- A white, replaceable mark on the front of a relay socket, to be printed with a circuit number.
- It sits in a recess 14.2 x 1.7 mm and 1 mm deep, and should lie flush with the face around it.
- Two slots lead on from the recess floor. Measured from the recess's centre they run from 4.6 to 6.0 mm on each side, 1.7 mm wide. The half of that width nearer the coil screws is 3.4 mm deep; the other half opens into a room at 1.8 mm. Behind them the room widens outward to about 7 mm.
- It goes in from the front by hand or machine and must stay put without glue.
- No load but handling; -40 to 70 °C, self-extinguishing to V-0.
- 500,000 a year.

The widening behind the slots invites a snap, so the strip is a small white moulding in PA6 V0 with two barbed legs.

The plate is 14.1 x 1.6 x 1 mm, which fills the recess with 0.1 mm of play and lies flush. The legs stand 5.2 to 5.9 mm from the centre. At 3.5 mm down, a barb projects 0.5 mm outward and catches 0.4 mm behind the slot's edge. It does so only in the slot's deep half, over just under 0.8 mm of its 1.6 mm width. Below it a 1 mm ramp leads the leg in.

To pass, a 0.7 mm leg bends inward 0.4 mm over 3.5 mm: 1.5 x 0.7 x 0.4 / 3.5² = 3.4% strain. Unfilled polyamide bears that once, and the slot leaves 0.6 mm inside the leg for it. The barbs hold square, so an old strip must be prised out and may be spoilt; that needs a test.

The whole outline is one constant section 1.6 mm deep. Moulded on its side, it needs no slide for the barbs.

The model, in build123d:

```python
"""Marking strip."""

from build123d import *

SIDES = (-1, 1)
STRIP_L = 14.1
STRIP_W = 1.6
STRIP_T = 1
PEG_X, PEG_L, PEG_BARB, PEG_LEAD = (5.2, 5.9), 3.5, 0.5, 1  # barbed legs


def outline(*points):
    """A closed outline for the sketch in hand, whichever way round its points run."""
    turn = sum(a[0] * b[1] - a[1] * b[0] for a, b in zip(points, points[1:] + points[:1]))
    return Polygon(*(points if turn > 0 else points[::-1]), align=None, mode=Mode.PRIVATE)


with BuildPart() as strip:
    with BuildSketch(Plane.XZ):
        Rectangle(STRIP_L, STRIP_T, align=(Align.CENTER, Align.MIN))
        inner, outer = PEG_X
        leg = [(inner, 0), (outer, 0), (outer, -PEG_L), (outer + PEG_BARB, -PEG_L), (outer, -PEG_L - PEG_LEAD), (inner, -PEG_L - PEG_LEAD)]
        add([outline(*[(s * x, z) for x, z in leg]) for s in SIDES])
    extrude(amount=STRIP_W / 2, both=True)

result = strip.part
```
